The rod in question drives one leg of a walking toy. A toy has eight, so 800,000 a year.

Its driven end turns on a crank pin with a 4.8 mm shoulder, and the pin's flange leaves 3.0 mm above the frame. In line with that pin, 18 mm away, it carries a rocker, and at 39.6 mm the leg's knee. Both lie on its outer side, in a layer that starts 3.0 mm above the frame. Both are 3.2 mm thick, with a 3.6 mm round hole and a slot 6.0 × 1.7 mm across it.

During walking, the rocker's slot stands 44 to 83° from the rod's line and the leg's slot 35 to 89°. Children join the pieces without tools or loose fasteners. If one forces a foot, the knee gets up to 40 N, mostly along the rod, with up to 10 N across it.

With no loose fasteners allowed, the rod brings its own: two 3.4 mm pegs with lugs 5.6 mm across, which pass the mates' slots and are then turned. The lugs lie along the rod. The slots never come closer than 35° to that line, so nothing unlocks in walking.

Eyes are 2.6 mm thick in a 3.0 mm space, which leaves 0.2 on each side. The lugs' undersides stand 3.6 above the eyes, giving the 3.2 mm mates the same play. The driven end is a 9 mm eye with a 5.0 bore.

Between the eyes runs a web 8 × 2.6 mm, flush with the small eyes. With 10 N across and 40 N along, 3.1 mm off its plane, a web of 6.8 × 2 mm would see up to 41 MPa between rocker and knee. Between pin and rocker it would see more: the rocker answers the 10 N with 10 × 39.6 / 18 = 22 N across, and as it lies along its slot, at 44° to the rod, it can add 23 N along. These 63 N would make about 58 MPa. ABS holds about 45, so that web would be too weak by about 13. In the web of 8 × 2.6 mm the worst place is beside the rocker peg, where a window leaves 6.4 mm of the width. There the 63 N make 27 MPa by bending the web out of its plane and 4 by their pull, and the 22 - 10 = 12 N across add 7. That is about 38 MPa, and this is to be tested. The knee peg sees about 25, because the windows cut 0.3 mm into the two sides that the load bends most.

At 800,000 a year it must drop from a plain two-part mould. Small windows under the lugs let the mould form them without slides.

The part in FreeCAD (millimetres):

```python
"""Connecting rod, outer side up. The origin is on the crank pin's axis, in the rod's middle plane, 1.5 mm above the frame."""

import math
import FreeCAD as App
import Part
from FreeCAD import Vector

DRAFT = 1
FINE_DRAFT = 0.6  # on journals and cores
PLAY = 0.2  # of every pivot, across and along
LEAD_IN = 0.3
LAND = 2.9  # the length of a bore that has no draft
ROD_TO_ELBOW, ROD_TO_KNEE = 18, 39.6
ROD_T, LEG_T = 2.6, 3.2
PEG_D, LUG_SPAN, LUG_W, LUG_T = 3.4, 5.6, 1.4, 1.2
LUG_HEIGHT = ROD_T / 2 + 2 * PLAY + LEG_T  # underside of a link's lugs, from its middle plane
EYE_D, SMALL_EYE_D = 9, 8  # the web is as wide as the small eyes
SHOULDER_D = 4.8


def slope(height, degrees=DRAFT):
    return height * math.tan(math.radians(degrees))


def turned(points):
    """A solid of revolution about z, from the (radius, z) points of its half section."""
    outline = [Vector(r, 0, z) for r, z in points]
    face = Part.Face(Part.makePolygon(outline + outline[:1]))
    return face.revolve(Vector(0, 0, 0), Vector(0, 0, 1), 360)


def peg(d, z0, z1, draft=0, lead=0):
    """A round peg or core from z0 to z1 that narrows toward z1, with a lead-in there."""
    r, way = d / 2 - slope(abs(z1 - z0), draft), math.copysign(1, z1 - z0)
    end = [(r, z1 - way * lead), (r - lead, z1)] if lead else [(r, z1)]
    return turned([(0, z0), (d / 2, z0), *end, (0, z1)])


def bore(d, mouth, floor, land=LAND):
    """The room of a round hole: a lead-in, then draft if it is deep, and a straight land at the floor."""
    way, drafted = math.copysign(1, floor - mouth), abs(floor - mouth) - LEAD_IN - land
    wide = d / 2 + slope(max(drafted, 0), FINE_DRAFT)
    step = [(d / 2, floor - way * land)] if drafted > 0.01 else []
    return turned([(0, mouth), (wide + LEAD_IN, mouth), (wide, mouth + way * LEAD_IN), *step, (d / 2, floor), (0, floor)])


def lug_windows(foot, lugs):
    """The room under a bayonet's two lugs, through which the mould forms them."""
    inner = PEG_D / 2 - 0.25
    sections = []
    for z in (foot, lugs):
        grow = slope(lugs - z)
        x0, x1, y = inner - grow, LUG_SPAN / 2 + grow, LUG_W / 2 + grow
        sections.append(Part.makePolygon([
            Vector(x0, -y, z), Vector(x1, -y, z), Vector(x1, y, z), Vector(x0, y, z), Vector(x0, -y, z)]))
    room = Part.makeLoft(sections, True)
    return [room, room.mirror(Vector(0, 0, 0), Vector(1, 0, 0))]


def bayonet(foot, lugs):
    """A peg from z = foot, with two lugs along x whose undersides lie at z = lugs."""
    part = peg(PEG_D, foot, lugs + LUG_T + LEAD_IN, FINE_DRAFT, LEAD_IN)
    bar = Part.makeBox(LUG_SPAN, LUG_W, LUG_T, Vector(-LUG_SPAN / 2, -LUG_W / 2, lugs))
    return part.fuse(bar).removeSplitter()


pegs = [Vector(ROD_TO_ELBOW, 0, 0), Vector(ROD_TO_KNEE, 0, 0)]

# web and small eyes in one, flush
z, r = -ROD_T / 2, SMALL_EYE_D / 2
neck = math.sqrt((EYE_D / 2) ** 2 - r ** 2)  # where the web meets the large eye
a, b = Vector(neck, -r, z), Vector(ROD_TO_KNEE, -r, z)
c, d = Vector(ROD_TO_KNEE, r, z), Vector(neck, r, z)
outline = Part.Wire([
    Part.LineSegment(a, b).toShape(),
    Part.Arc(b, Vector(ROD_TO_KNEE + r, 0, z), c).toShape(),
    Part.LineSegment(c, d).toShape(),
    Part.Arc(d, Vector(-EYE_D / 2, 0, z), a).toShape(),
])
rod = Part.Face(outline).extrude(Vector(0, 0, ROD_T))
rims = [e for e in rod.Edges if abs(e.CenterOfMass.z) > ROD_T / 2 - 0.01]
rod = rod.makeFillet(0.2, rims)
rod = rod.cut(bore(SHOULDER_D + PLAY, ROD_T / 2, -ROD_T / 2))
rod = rod.multiFuse([bayonet(ROD_T / 2, LUG_HEIGHT).translated(p) for p in pegs]).removeSplitter()
rod = rod.cut([w.translated(p) for p in pegs for w in lug_windows(-ROD_T / 2, LUG_HEIGHT)]).removeSplitter()

result = rod
Part.show(result)
```
